The load capacitor of a 13.56 MHz matching box is earthed through the support at its drive end. This is that support.

The capacitor's axis is x=0, y=0, and its end face is z=0, with z toward the motor.

- Capacitor: 1.1 kg, M4 threads at (±22, 0) and (0, ±22). A 16 mm boss with the drive shaft stands out 8 mm. A 20 mm coupling turns from z=10 on.
- Base: aluminium, inner face at y=-46. M3 screws come up through its 2 mm sheet at x=±24.5, z=4.
- A small coil's flattened end, 1.2 mm thick, is earthed by an M3 screw on the motor side at x=-15, y=25.

At 1 kW the input is at 224 V and the capacitor at 10.2 ohm, so 22 A flows through the part to the base. The motor can put 0.4 N m into the capacitor at its end stops. Air reaches 60 C. We build 400 a year.

Here the support is also the conductor: 22 A at 13.56 MHz has to get from the capacitor's end to the base. So it is metal, milled from 6061-T6 aluminium, with a clear coat that conducts at the joints. Milling gives flat contact faces and enough depth for threads in the foot, which 2 mm sheet would not.

The plate is 64 mm wide, 78 mm high and 8 mm thick. That puts 2.5 mm of metal on each side of the M3 foot threads and still leaves 2 mm to the coupling. The foot bears on the base over 58 mm of its width, between the rounded corners.

All four capacitor screws pass through 4.5 mm holes and clamp metal to metal, so each one adds contact. A 20 mm bore clears the boss by 2 mm all round. The coil's screw has its own tapped hole through the plate.

The foot threads are 49 mm apart. At an end stop the torque loads them with 0.4/0.049 = 8 N each, which is little for M3.

The model, in FreeCAD:

```python
"""Earth plate, drawn from the motor side.

z=0 is the face toward the motor and z runs toward the capacitor, so z and x are reversed against the brief.
"""

import FreeCAD as App
import Part
from FreeCAD import Vector

Y, Z = Vector(0, 1, 0), Vector(0, 0, 1)
CLEAR = {2: 2.4, 3: 3.4, 4: 4.5, 5: 5.5, 6: 6.6}
PITCH = {2: 0.4, 3: 0.5, 4: 0.7, 5: 0.8, 6: 1, 8: 1.25}
TAP_DEPTH, MOUTH = {3: 9, 4: 10, 5: 13, 6: 14}, 0.5
SHEET = 2
DRIVE_SPAN = 49
AXIS_Y = 48
CAP_PCD = 44
EARTH_PLATE = (64, 8)
PLATE_TOP = 32
PLATE_BORE = 20
CORNER = 3
SHUNT_R = 15
SHUNT_Y = 102
SHUNT_TAILS = (21, 34)
SHUNT_EYE = 5


def seats(way, level, points):
    """Places that look along way, on the plane square to it at that level."""
    k = [abs(c) for c in way].index(1)
    return [App.Placement(Vector(*p[:k], level, *p[k:]), App.Rotation(Z, way)) for p in points]


def disc(d, start, end):
    return Part.makeCylinder(d / 2, abs(end - start), Vector(0, 0, min(start, end)))


def holes(d, places, depth):
    return [disc(d, 0, depth).translated(Vector(x, y, 0)) for x, y in places]


def tapped(size, places):
    """Blind threads with a chamfered mouth, drilled three pitches deeper."""
    depth = TAP_DEPTH[size]
    mouth = Part.makeCone(size / 2, size / 2 + MOUTH, MOUTH, Vector(0, 0, -MOUTH))
    thread = disc(size, -MOUTH, -depth)
    drill = disc(size - PITCH[size], -depth, -depth - 3 * PITCH[size])
    tool = mouth.multiFuse([thread, drill])
    return [tool.transformed(place.toMatrix()) for place in places]


def around(size):
    return -size / 2, size / 2


def pair(centre, span):
    return [(centre[0], centre[1] + s) for s in around(span)]


CAP_HOLD = [(s, 0) for s in around(CAP_PCD)]  # these screws hold a capacitor to its plate
CAP_LAP = pair((0, 0), CAP_PCD)  # these do the same, above and below the shaft
PLATE_FOOT = SHEET - AXIS_Y


def capacitor_plate(size, lap_hole, bore, screw, span):
    wide, thick = size
    plate = Part.makeBox(wide, PLATE_TOP - PLATE_FOOT, thick, Vector(-wide / 2, PLATE_FOOT, 0))
    plate = plate.makeFillet(CORNER, [e for e in plate.Edges if e.BoundBox.ZLength > thick / 2])
    return plate.cut(
        holes(CLEAR[4], CAP_HOLD, thick)
        + holes(lap_hole, CAP_LAP, thick)
        + holes(bore, [(0, 0)], thick)
        + tapped(screw, seats(-Y, PLATE_FOOT, [(s, thick / 2) for s in around(span)]))
    )


SHUNT_SCREW = (SHUNT_R, SHUNT_Y - SHUNT_TAILS[1] + SHUNT_EYE - AXIS_Y)

blank = capacitor_plate(EARTH_PLATE, CLEAR[4], PLATE_BORE, 3, DRIVE_SPAN)
plate = blank.cut(holes(3, [SHUNT_SCREW], EARTH_PLATE[1]))

result = plate.removeSplitter()
Part.show(result)
```
